When the robot bounces, its battery must not jump off its tray. Two strips under the deck, one near each long edge of the pack, are to hold it down and let it slide in and out by hand.

From the bay's mouth inward: the pack is 413 mm long, and its smooth aluminium top passes 7 mm below the deck's underside. The deck is 3 mm thick and has 4.5 mm holes for each strip at 68, 208 and 378 mm, for M4 x 8 screws from above. The pack may arrive a few millimetres high at the mouth. Each strip may have to stop 350 N upward in a hard landing.

No grease, since grit would stick to it, and the bay gets damp. We need 600 a year.

Acetal slides dry on aluminium and hardly swells in the damp, so it needs no grease. The strip is 390 mm long, 12 wide and 6.7 high, which leaves 0.3 mm over the pack: enough to slide, too little to let it jump.

It is laser-cut from 12 mm sheet, lying on its side. The lead-in is then simply part of the outline: over the last 25 mm toward the mouth the underside rises by 4 mm and guides a pack that comes in high.

Three M4 threads are made across the cut, on the deck's holes. An M4 x 8 screw passes 3 mm of deck and enters 5 mm, so its tip stays 1.7 mm above the sliding face. The landing load presses the strip against the deck and does not pull on the screws.

The part in CadQuery (millimetres):

```python
"""Pack rail. x points out of the bay, whose mouth is at x = 238; y = 0 is the strip's middle, and z is the height above the floor."""

import cadquery as cq

DECK_Z = 280
DECK_T = 3
PACK_Z = (230, 270)
RAIL_X = (-165, 225)
RAIL_W = 12
RAIL_PLAY = 0.3
RAIL_RAMP = (25, 4)
RAIL_SCREWS = (-140, 30, 170)
DECK_LOW = DECK_Z - DECK_T

RAIL_Z = PACK_Z[1] + RAIL_PLAY

(x0, x1), (length, rise) = RAIL_X, RAIL_RAMP
rail = (
    cq.Workplane("XZ")
    .polyline([(x0, DECK_LOW), (x0, RAIL_Z), (x1 - length, RAIL_Z), (x1, RAIL_Z + rise), (x1, DECK_LOW)])
    .close()
    .extrude(RAIL_W / 2, both=True)
    .faces(">Z")
    .workplane(origin=(0, 0, DECK_LOW))
    .pushPoints([(x, 0) for x in RAIL_SCREWS])
    .hole(4)
)

result = rail
```
